- Sits on the back of a sheet steel door in an indoor switch box. It limits the turn of a door lock's spindle and anchors the spindle's return spring.
- Zero: the spindle's axis at the door's back face; x right seen from the front, z up, depth backward.
- Spindle: 10 mm across, turning freely through the bracket.
- Spindle's pin: 4 mm across, pointing out from the axis at 13.5 mm depth. It must stop 37.5° either side of straight down.
- Return spring: 8 mm across, hooked to the pin at x 13.4, z −17.5. Its other hook needs an anchor 75 mm to the right, at the same height and depth.
- Load: a screwdriver turns the spindle against either stop with about 0.45 N m.
- Room: 24 mm behind the door, where a moving lever passes.
- 1,500 a year.

Both stops and the spring's anchor can come from one piece of sheet. It is 1.5 mm DC01 steel, laser-cut, bent, spot-welded to the door by its flat back and coated with it.

A ledge folds back 12 mm below the spindle, and the pin swings in a gap in it. The gap's two ends are the stops. For 37.5° each way and a 4 mm pin, it is 2 × (12 tan 37.5° + 2 / cos 37.5°) = 23.5 mm wide. The pin meets the ledge 17 mm from the axis, so 0.45 N m presses on it with only 27 N.

An arm runs right to an upright tab with a 3 mm hole for the spring's hook. A 4 mm slit parts the arm from the ledge, so that the ledge can be folded without tearing the sheet beside it.

Ledge and tab reach 18.5 mm behind the door, clear of the lever. The spindle's hole is 10.3 mm.

The model, in build123d:

```python
"""Keeper bracket. The gap in its ledge stops the keeper's pin both ways; its tab takes the return spring.

The keeper is the door lock's spindle. Places are measured from the switch box's lower left front corner, x right, y backward, z up:
the spindle's axis meets the door's back face at x 409, y -10.5, z 416."""

from math import cos, radians, tan
from build123d import *

SPRING_PIN = 4
SKIN, PROUD = 1.5, 12
KEEPER_X, KEEPER_Z, KEEPER_D = 409, 416, 10
LEVER_SPAN = 75
KEEPER_TURN, KEEPER_ARM, KEEPER_PIN_Y, KEEPER_LEDGE = 75, 22, 3, 12
UP = (0, 0, 1)
FRONT = (0, -1, 0)
BACK = (0, 1, 0)
RIGHT = (1, 0, 0)
FROM_TOP = (Align.CENTER, Align.CENTER, Align.MAX)


def at(x, y, z, way=UP):
    """A place whose own z points along way: for a screw, to the side of its head."""
    return Location(Plane((x, y, z), x_dir=BACK if way[0] else RIGHT, z_dir=way))


KEEPER = at(KEEPER_X, -PROUD, KEEPER_Z, FRONT)
KEEPER_CRANK = Pos(0, 0, -PROUD - KEEPER_PIN_Y) * Rot(0, 0, KEEPER_TURN / 2 - 90) * at(0, 0, 0, RIGHT)
KEEPER_NECK = (KEEPER * KEEPER_CRANK * Pos(0, 0, KEEPER_ARM)).position


def level(plane, value):
    """One of the three main planes, moved to that x, y or z."""
    return plane.offset(value * sum(plane.z_dir))


def bent(plane, points, t, start, end, radius=None):
    """Sheet, t thick, on the left of a line through the points, from start to end across the plane."""
    radius = radius or t
    line = [Vector(p) for p in points]
    left = [(b - a).normalized().rotate(Axis.Z, 90) for a, b in zip(line, line[1:])]
    corners = list(zip(left[:1] + left, left + left[-1:]))
    other = [p + (m + n) * t / (1 + m.dot(n)) for p, (m, n) in zip(line, corners)]
    turns_left = [m.cross(n).Z > 0 for m, n in corners[1:-1]]
    with BuildPart() as sheet:
        with BuildSketch(level(plane, start)) as section:
            outline(*line, *other[::-1])
            for p, q, turn in zip(line[1:], other[1:], turns_left):
                for corner, outer in ((p, turn), (q, not turn)):
                    fillet(section.vertices().sort_by_distance(corner)[0], radius + t * outer)
        extrude(amount=end - start, dir=[abs(c) for c in plane.z_dir])
    return sheet.part


def block(xs, ys, zs, mode=Mode.ADD):
    """A box between two x, two y and two z."""
    with Locations(tuple(sum(pair) / 2 for pair in (xs, ys, zs))):
        Box(*(abs(b - a) for a, b in (xs, ys, zs)), mode=mode)


def holes(d, places, depth=16):
    with Locations(*places):
        Cylinder(d / 2, depth, align=FROM_TOP, mode=Mode.SUBTRACT)


def outline(*points, radius=0, mode=Mode.ADD):
    with BuildSketch() as shape:
        with BuildLine():
            Polyline(*points, close=True)
        make_face()
        if radius:
            fillet(shape.vertices(), radius)
    return add(shape.face() if shape.face().normal_at().Z > 0 else -shape.face(), mode=mode)


face, edge, ledge = SKIN - PROUD, KEEPER_PIN_Y + 5, KEEPER_Z - KEEPER_LEDGE
left, right, tab, z = KEEPER_X - 22, KEEPER_X + 22, KEEPER_NECK.X + LEVER_SPAN + SKIN, KEEPER_NECK.Z
lean = radians(KEEPER_TURN / 2)
gap = KEEPER_LEDGE * tan(lean) + SPRING_PIN / 2 / cos(lean)
with BuildPart() as bracket:
    add(bent(Plane.YZ, [(face, KEEPER_Z + 14), (face, ledge), (edge, ledge)], SKIN, left, right))
    add(bent(Plane.XY, [(right + 4, face), (tab, face), (tab, edge)], SKIN, z - 8, KEEPER_Z + 14))
    block((right, right + 4), (face, face + SKIN), (ledge + 5, KEEPER_Z + 14))
    block((KEEPER_X - gap, KEEPER_X + gap), (KEEPER_PIN_Y - 4, edge), (ledge, ledge + SKIN), Mode.SUBTRACT)
    holes(KEEPER_D + 0.3, [KEEPER])
    holes(3, [at(tab, KEEPER_PIN_Y, z, RIGHT)], SKIN)

result = bracket.part
```
